This is the driven side of the robot's elbow: it takes the torque from the elbow actuator and hands it to the bridge that carries the forearm. Datum: elbow axis z, from the actuator's middle; x runs down the forearm.

The output face is at z = 26 mm and 40 mm across. It has a 19 mm pilot bore, six M4 threads on a 28 mm circle (first at 30°), and two 4 mm pin holes on that circle, at 60° and 240°. The upper arm's drum, 120 mm across, ends at z = 33.5 mm; you swing past it through 165°. Its end has a 96 mm opening. Inside, the plate that holds the actuator reaches up to z = 29.4 mm and leaves a 44 mm hole round the output.

The bridge has a flat at z = 35 mm with M5 threads at (72, ±6). It then slopes in at 45° from x = 80 mm to a waist at z = 19.2 mm, where 4 mm dowels stand at (105, ±22). The forearm begins at x = 113 mm and turns about x. The head of its stop screw reaches up to x = 112.2 mm and sweeps past you, 31 to 38 mm from that axis.

Torque: 28 N m lasting, 60 N m peak. 200 a year; the part is in full view.

I mill the cheek from aluminium 6061-T6, because it has a rounded visible outside and accurate seats inside. Its main web is 9 mm thick, from z = 35 to 44 mm, and passes the drum with 1.5 mm to spare.

A 40 mm boss reaches in to the output, with a pilot to centre it. Six M4 screws at 4 kN and a friction of 0.15 hold about 6 × 4,000 × 0.15 × 0.014 = 50 N m. That is short of the peak, so two pressed pins share it. The screw heads lie 0.5 mm below the outer face.

At the bridge, two M5 screws clamp the cheek on the flat. Further down it follows the slope inward and takes the two dowels in slip-fit holes. They are 44 mm apart, so alone they would carry 60 / 0.044 = 1,360 N each.

A curved pocket 6 mm deep lightens the inside round the boss and leaves a 3 mm skin. Outside, the shape narrows toward the forearm. It ends at x = 112 mm, only 0.2 mm short of the stop screw's head, so that end may lie at most 0.1 mm further from the dowel holes than drawn.

The part in CadQuery (millimetres):

```python
"""Elbow drive cheek. The driven cheek (1) is bolted to the output; the idler cheek (-1) holds a bearing and leads the cable."""

import math
import cadquery as cq

LEAD_IN = 0.5  # chamfer at seats, spigots and shaft ends
SLIP = 0.04  # comes off a spigot's diameter
CLEARANCE = {4: 4.5, 5: 5.5}
COUNTERBORE = {4: 7.8, 5: 9.8}
DOWEL_D, DOWEL_L, DOWEL_TIGHT, DOWEL_SLIP = 4, 10, 3.99, 4.02  # ISO 2338 m6 and its two reamed holes
OUTPUT_PROUD, SPIGOT_L = 3, 2

# The actuator
drive_length = 46
output_d = 40
output_holes = (28, 6, 4)  # circle, count, thread
pilot = 19

CHEEK_T = 9
CHEEK_POCKET = 6
KNEE_R = 8

# The yoke, about the middle of the drum: x down the arm, z toward the driven cheek
skin = ((0, 61), (33, 58), (72, 51), (112, 39))  # (x, radius) down the arm, from a ball about the joint
inner = 35  # the cheeks' inner faces
waist = 19.5  # their inner faces at the bridge's foot
knee = 80  # where the bridge begins to narrow
drive_ties = ((72, 6), (72, -6))  # (x, y) of the screws from cheek to bridge
dowel = (105, 22)  # (x, y) of the pair of dowels between each cheek and the bridge
pocket = (31.5, 19)  # middle radius and width of the pocket that lightens each cheek

length = skin[-1][0]
seat = inner + CHEEK_T
far, face = length + 10, drive_length / 2
output_face = face + OUTPUT_PROUD


def polar(radius, angle):
    a = math.radians(angle)
    return (radius * math.cos(a), radius * math.sin(a))


def dowel_holes(d, depth, z, points):
    """Blind reamed holes, upward from a face at height z."""
    plane = cq.Workplane("XY", origin=(0, 0, z))
    reamed = plane.pushPoints(points).circle(d / 2).extrude(depth)
    drilled = plane.pushPoints(points).circle((DOWEL_D - 0.2) / 2).extrude(depth + 1)
    return reamed.union(drilled)


ball = skin[0][1]
slope = (skin[-1][0] - skin[-2][0], skin[-1][1] - skin[-2][1])
cheek = (
    cq.Workplane("XY")
    .moveTo(-ball, 0)
    .threePointArc(polar(ball, 135), skin[0])
    .spline(skin[1:], tangents=[(1, 0), polar(1, math.degrees(math.atan2(slope[1], slope[0])))], includeCurrent=True)
    .lineTo(length, 0)
    .close()
    .revolve(360, (0, 0, 0), (1, 0, 0))
)

# The room between the cheeks, seen from the side
ankle = knee + inner - waist
run = KNEE_R * math.tan(math.radians(22.5))
rise = run * math.sqrt(0.5)
between_cheeks = (
    cq.Workplane("XZ")
    .moveTo(-far, -far)
    .lineTo(-far, inner)
    .lineTo(knee - run, inner)
    .tangentArcPoint((knee + rise, inner - rise), relative=False)
    .lineTo(ankle - rise, waist + rise)
    .tangentArcPoint((ankle + run, waist), relative=False)
    .lineTo(far, waist)
    .lineTo(far, -far)
    .close()
    .extrude(far, both=True)
)
cheek = cheek.cut(between_cheeks)

above = cq.Workplane("XY", origin=(0, 0, seat)).rect(2 * far, 2 * far).extrude(far)
recess = (
    cq.Workplane("XY", origin=(length, 0, seat - 2.5))
    .slot2D(2 * (length - drive_ties[0][0] - 3) + 24, 24)
    .extrude(far)
)
cheek = cheek.cut(above).cut(recess)

r_in, r_out = pocket[0] - pocket[1] / 2, pocket[0] + pocket[1] / 2
lightening = (
    cq.Workplane("XY", origin=(0, 0, inner))
    .moveTo(*polar(r_out, 75))
    .threePointArc((-r_out, 0), polar(r_out, 285))
    .tangentArcPoint(polar(r_in, 285), relative=False)
    .threePointArc((-r_in, 0), polar(r_in, 75))
    .tangentArcPoint(polar(r_out, 75), relative=False)
    .close()
    .extrude(CHEEK_POCKET)
)
cheek = cheek.cut(lightening)

# The hub, and the pilot that centres it on the output
hub = cq.Workplane("XY", origin=(0, 0, output_face)).circle(output_d / 2).extrude(inner - output_face)
spigot = (
    cq.Workplane("XY", origin=(0, 0, output_face - SPIGOT_L))
    .circle((pilot - SLIP) / 2)
    .extrude(SPIGOT_L)
    .faces("<Z")
    .edges()
    .chamfer(LEAD_IN)
)
cheek = cheek.union(hub).union(spigot)

# Screws to the output and to the bridge
circle, count, thread = output_holes
top = cq.Workplane("XY", origin=(0, 0, seat))
cheek = (
    cheek.copyWorkplane(top)
    .polarArray(circle / 2, 180 / count, 360, count)
    .cboreHole(CLEARANCE[thread], COUNTERBORE[thread], thread + 0.5)
)
cheek = (
    cheek.copyWorkplane(top)
    .pushPoints(drive_ties)
    .cboreHole(CLEARANCE[5], COUNTERBORE[5], CHEEK_T - 3.5)
)

# Pins between the output's screws, and dowels to the bridge
pins = [polar(circle / 2, 360 / count + turn) for turn in (0, 180)]
cheek = cheek.cut(dowel_holes(DOWEL_TIGHT, DOWEL_L / 2, output_face, pins))
dowels = [(dowel[0], s * dowel[1]) for s in (1, -1)]
cheek = cheek.cut(dowel_holes(DOWEL_SLIP, DOWEL_L / 2 + 0.5, waist, dowels))

result = cheek
```
